Front half of a gripper's head; the rear half, designed to suit, meets it at y 0. Take x from the piston's axis and z from the gripper's base.

- Foot at z 51, on a 58 × 46 mm cylinder: M4 screws enter 6.5 mm at x ±16.5, y −16; a 3 mm dowel at x 24 stands 3.5 mm high; a 20 mm pilot on the axis, 10.5 mm.
- Two switch slots, 4.2 mm wide and 5 deep, run up the cylinder's front at x ±7.7 and out at its top.
- Lever bushes, 12 mm, flange 14 × 1 inside: x ±37.5, z 84.5.
- Link-pin bushes, 7 mm, flange outside: x ±23.5, z 90.
- Inside, 29 mm levers, 13 thick and bowed 14 below their line, swing 35° up to 25° down. A crosshead 34 wide, 17 high, 7 thick (11 at its post) rises to z 109.6.
- Link forks leave 26.3 mm for both halves.
- Top cover: 45 × 26 at z 110.5, M3 at x ±17.3, y −7.1.

Each lever pivot carries 890 N, briefly double. Yearly: 300.

The levers' journals must be laid in from the side, which is why the head is split. I mill the shell from 6061-T6 and hard anodise it. The bush seats are reamed through both halves together, so that each pair shares one axis.

Between the links the shell is 13 mm thick. The drive's room is 7.6 mm deep: half a lever, a 1 mm flange and 0.1 mm to spare. That leaves a 5.4 mm wall for the bushes. Half of 890 N on a 12 × 5 mm seat is 7.4 MPa.

Below, a 30° slope widens the shell to the cylinder's depth and makes room for the M4 threads in the foot. The notch round the clocking dowel fits across y but is free along x, so it does not fight the pilot.

Two 4 mm dowel holes at x ±41.5 hold the dowels tight and line up the halves. Four M4 threads take screws from the rear. All of these are blind, which keeps the front face clean.

The model, in FreeCAD:

```python
"""Front head shell. Its dowel holes and M4 threads are blind, and leave the front face clean; the M3 threads run out into the drive's room."""

import math

import FreeCAD as App
import Part
from FreeCAD import Vector

LEAD = 0.3  # lead-in of seats and holes
RUN = 0.03  # running and slip clearance, off the shaft or added to the hole
TIGHT = 0.02  # interference of pressed pins
TAP_DRILL = {3: 2.5, 4: 3.3, 5: 4.2, 6: 5.0}
JAW_STROKE = 140
LINK_L = 74
INNER_X, INNER_Z = 23.5, 90
OUTER_X, OUTER_Z = 37.5, 84.5
LIP = 9.5  # from the inner jaw pin to the lip that closes on the middle
OPEN = math.degrees(math.asin((JAW_STROKE / 2 + LIP - INNER_X) / LINK_L))
SHUT = math.degrees(math.asin((LIP - INNER_X) / LINK_L))
SWING = OPEN - SHUT
LEVER_L, LEVER_UP = 29, 35  # above level when open; it lies nearer level when shut, where the grip is least
LEVER_DOWN = SWING - LEVER_UP
CRANK_Z = OUTER_Z + LEVER_L * math.sin(math.radians(LEVER_UP))
BLOCK_W, BLOCK_H = 58, 51
BLOCK_D = 46
SLOT_X = 7.7
TIE_X = 16.5
TIE_Y = 16
TIE_M = 4
CLOCK_X = 24
CLOCK_D = 3
CLOCK_IN = 4.5
HEAD_W, HEAD_TOP, TOP_W = 94, 110.5, 45
HEAD_D = 26
SLOPE = 30
NECK_W, NECK_Z, NECK_R, CHEEK_Z = 76, 60.5, 6, 73.5
HEAD_EDGE = 1.5
RAMP_Z = 55.5
RAMP_END = RAMP_Z + (BLOCK_D - HEAD_D) / 2 / math.tan(math.radians(SLOPE))
RUNOUT_W, RUNOUT_DEPTH = 6, 5.6
ROOM_DEPTH, ROOM_R, ROOM_GAP = 7.6, 3.2, 1  # room for the drive in each shell
ROOM_X, ROOM_TOP, ROOM_SHELF, CHIMNEY_W = 20.5, 106.3, 94.5, 12
WING_ROOM_W, WING_ROOM_DEPTH = 37, 4.1
TAP_ROOM_D, TAP_ROOM_DEPTH = 5, 9.5  # run-out of the cover screws' threads
PILOT_D = 20
PILOT_SEAT = 13
DOWEL_X = 41.5
DOWEL_Z = 95
DOWEL_D = 4
DOWEL_HOLE = 7
SHELL_SCREWS = [(x * side, z) for x, z in ((32, 98.5), (29, 59.5)) for side in (-1, 1)]  # from the back, across the parting
SHELL_THREAD = 8.7
SHELL_DRILL = 10.3
TIE_THREAD, TIE_DRILL = 7.7, 9.5
TOP_SCREW_X = 17.3
TOP_SCREW_Y = 7.1
TOP_SCREW_M = 3
BUSH_D = 7
DRIVE_BUSH_D = 12
DRIVE_FLANGE = 14
WALL = HEAD_D / 2 - ROOM_DEPTH
LEVER_W = 6.5
LEVER_BOW = 4.5
LEVER_R = math.hypot(LEVER_L / 2, LEVER_BOW)


def facing(at, out):
    """The place of a hole's mouth; out points away from the metal."""
    return App.Placement(Vector(*at), App.Rotation(Vector(0, 0, 1), Vector(*out)))


def cut_at(shape, places, tool):
    for place in places:
        shape = shape.cut(tool.transformed(place.toMatrix()))
    return shape


def sunk(shape, places, d, depth, lead=LEAD):
    """Holes with a lead-in."""
    shape = cut_at(shape, places, Part.makeCylinder(d / 2, depth, Vector(0, 0, -depth)))
    if lead:
        shape = cut_at(shape, places, Part.makeCone(d / 2, d / 2 + lead, lead, Vector(0, 0, -lead)))
    return shape


def tapped(shape, places, m, thread, drill):
    """Blind tapped holes: the thread at its major diameter, and the tap drill below it."""
    shape = sunk(shape, places, m, thread, 0.2)
    shape = sunk(shape, places, TAP_DRILL[m], drill, 0)
    tip = 0.3 * TAP_DRILL[m]
    return cut_at(shape, places, Part.makeCone(0, TAP_DRILL[m] / 2, tip, Vector(0, 0, -drill - tip)))


def prism(points, along):
    return Part.Face(Part.makePolygon(points + points[:1])).extrude(along)


def corners(solid, *spots):
    """The edges along y that run through these spots."""
    return [e for e in solid.Edges
            if any(math.hypot(e.CenterOfMass.x - x, e.CenterOfMass.z - z) < 0.01 for x, z in spots)]


def both_sides(half):
    return [*half, *[(-x, z) for x, z in reversed(half)]]


def head_outline():
    rise = math.tan(math.radians(SLOPE))
    throat = (NECK_W / 2, CHEEK_Z - (HEAD_W - NECK_W) / 2 * rise)
    half = [(BLOCK_W / 2, BLOCK_H), (NECK_W / 2, NECK_Z), throat, (HEAD_W / 2, CHEEK_Z),
            (HEAD_W / 2, HEAD_TOP - (HEAD_W - TOP_W) / 2 * rise), (TOP_W / 2, HEAD_TOP)]
    outline = prism([Vector(x, 0, z) for x, z in both_sides(half)], Vector(0, -BLOCK_D / 2, 0))
    return outline.makeFillet(NECK_R, corners(outline, *both_sides([throat])))


def head_room():
    """What crosshead and levers sweep, with a gap all round."""
    c, s = math.cos(math.radians(LEVER_DOWN)), math.sin(math.radians(LEVER_DOWN))
    bow_x, bow_z = OUTER_X - LEVER_L / 2 * c - LEVER_BOW * s, OUTER_Z - LEVER_L / 2 * s + LEVER_BOW * c
    bow_r, hub_r = LEVER_R + LEVER_W / 2 + ROOM_GAP, (DRIVE_FLANGE + ROOM_GAP) / 2
    floor, neck = bow_z - bow_r, CHIMNEY_W / 2
    reach = bow_x + math.sqrt(bow_r**2 - (OUTER_Z - bow_z)**2)  # where the bow's sweep meets the level of the outer pins
    half = [(reach, OUTER_Z), (OUTER_X, OUTER_Z), (OUTER_X, OUTER_Z + hub_r), (INNER_X + 3, ROOM_SHELF),
            (ROOM_X, ROOM_TOP), (neck, ROOM_TOP), (neck, HEAD_TOP + 2 * ROOM_R)]
    upper = Part.makePolygon([Vector(x, 0, z) for x, z in both_sides(half)])
    mid_x, mid_z = bow_x + bow_r * math.sqrt(0.5), bow_z - bow_r * math.sqrt(0.5)
    left = Part.Arc(Vector(-reach, 0, OUTER_Z), Vector(-mid_x, 0, mid_z), Vector(-bow_x, 0, floor))
    bottom = Part.LineSegment(Vector(-bow_x, 0, floor), Vector(bow_x, 0, floor))
    right = Part.Arc(Vector(bow_x, 0, floor), Vector(mid_x, 0, mid_z), Vector(reach, 0, OUTER_Z))
    profile = Part.Wire(upper.Edges + [left.toShape(), bottom.toShape(), right.toShape()])
    room = Part.Face(profile).extrude(Vector(0, -ROOM_DEPTH, 0))
    room = room.makeFillet(ROOM_R, corners(room, *both_sides([(ROOM_X, ROOM_TOP)])))
    for x in (OUTER_X, -OUTER_X):
        room = room.fuse(Part.makeCylinder(hub_r, ROOM_DEPTH, Vector(x, 0, OUTER_Z), Vector(0, -1, 0)))
    return room.removeSplitter()


def clock_notch(side):
    """The two shells close round the clocking dowel, and leave it free along x."""
    x, r = side * CLOCK_X, (CLOCK_D + 2) / 2
    top = BLOCK_H + CLOCK_IN + 1.5
    sides = Part.makePolygon([Vector(x + r, 0, top - r), Vector(x + r, 0, BLOCK_H),
                              Vector(x - r, 0, BLOCK_H), Vector(x - r, 0, top - r)])
    end = Part.Arc(Vector(x - r, 0, top - r), Vector(x, 0, top), Vector(x + r, 0, top - r))
    notch = Part.Face(Part.Wire(sides.Edges + [end.toShape()]))
    return notch.extrude(Vector(0, -(CLOCK_D + RUN) / 2, 0))


def head_half():
    """What both shells of the head share; the parting lies on y = 0."""
    shell = head_outline()
    ramp = [(-BLOCK_D / 2, RAMP_Z), (-HEAD_D / 2, RAMP_END), (-HEAD_D / 2, HEAD_TOP), (-BLOCK_D / 2, HEAD_TOP)]
    shell = shell.cut(prism([Vector(-HEAD_W, y, z) for y, z in ramp], Vector(2 * HEAD_W, 0, 0)))
    for x in (HEAD_W / 2, -HEAD_W / 2):
        edge = [(HEAD_EDGE, 0), (0, HEAD_EDGE), (-HEAD_EDGE, 0), (0, -HEAD_EDGE)]
        shell = shell.cut(prism([Vector(x + dx, -HEAD_D / 2 + dy, NECK_Z) for dx, dy in edge], Vector(0, 0, HEAD_TOP)))
    # Run-outs of the switch slots
    for x in (SLOT_X, -SLOT_X):
        shell = shell.cut(Part.makeBox(RUNOUT_W, 2 * RUNOUT_DEPTH, RAMP_END - BLOCK_H,
                                       Vector(x - RUNOUT_W / 2, -BLOCK_D / 2 - RUNOUT_DEPTH, BLOCK_H)))
    # Room for the drive
    shell = shell.cut(head_room())
    shell = shell.cut(Part.makeBox(WING_ROOM_W, 2 * WING_ROOM_DEPTH, 2 * (HEAD_TOP - CRANK_Z),
                                   Vector(-WING_ROOM_W / 2, -WING_ROOM_DEPTH, CRANK_Z)))
    shell = sunk(shell, [facing((x, 0, ROOM_TOP - TAP_ROOM_D / 2), (0, 1, 0)) for x in (-TOP_SCREW_X, TOP_SCREW_X)], TAP_ROOM_D, TAP_ROOM_DEPTH, 0)
    # Bush seats: the drive bushes go in from inside, the pivot bushes from outside
    shell = sunk(shell, [facing((x, -ROOM_DEPTH, OUTER_Z), (0, 1, 0)) for x in (-OUTER_X, OUTER_X)], DRIVE_BUSH_D, WALL)
    shell = sunk(shell, [facing((x, -HEAD_D / 2, INNER_Z), (0, -1, 0)) for x in (-INNER_X, INNER_X)], BUSH_D, WALL)
    # Foot: half the seat of the rod cover's pilot, notches for the clocking dowel, threads
    shell = sunk(shell, [facing((0, 0, BLOCK_H), (0, 0, -1))], PILOT_D, PILOT_SEAT)
    for side in (-1, 1):
        shell = shell.cut(clock_notch(side))
    shell = tapped(shell, [facing((x, -TIE_Y, BLOCK_H), (0, 0, -1)) for x in (-TIE_X, TIE_X)], TIE_M, TIE_THREAD, TIE_DRILL)
    shell = sunk(shell, [facing((x, -TOP_SCREW_Y, HEAD_TOP), (0, 0, 1)) for x in (-TOP_SCREW_X, TOP_SCREW_X)], TOP_SCREW_M, HEAD_TOP - ROOM_TOP + TAP_ROOM_D / 2, 0.2)
    return shell.removeSplitter()


shell = head_half()
shell = sunk(shell, [facing((x, 0, DOWEL_Z), (0, 1, 0)) for x in (-DOWEL_X, DOWEL_X)], DOWEL_D - TIGHT, DOWEL_HOLE)
shell = tapped(shell, [facing((x, 0, z), (0, 1, 0)) for x, z in SHELL_SCREWS], TIE_M, SHELL_THREAD, SHELL_DRILL)

result = shell.removeSplitter()
Part.show(result)
```
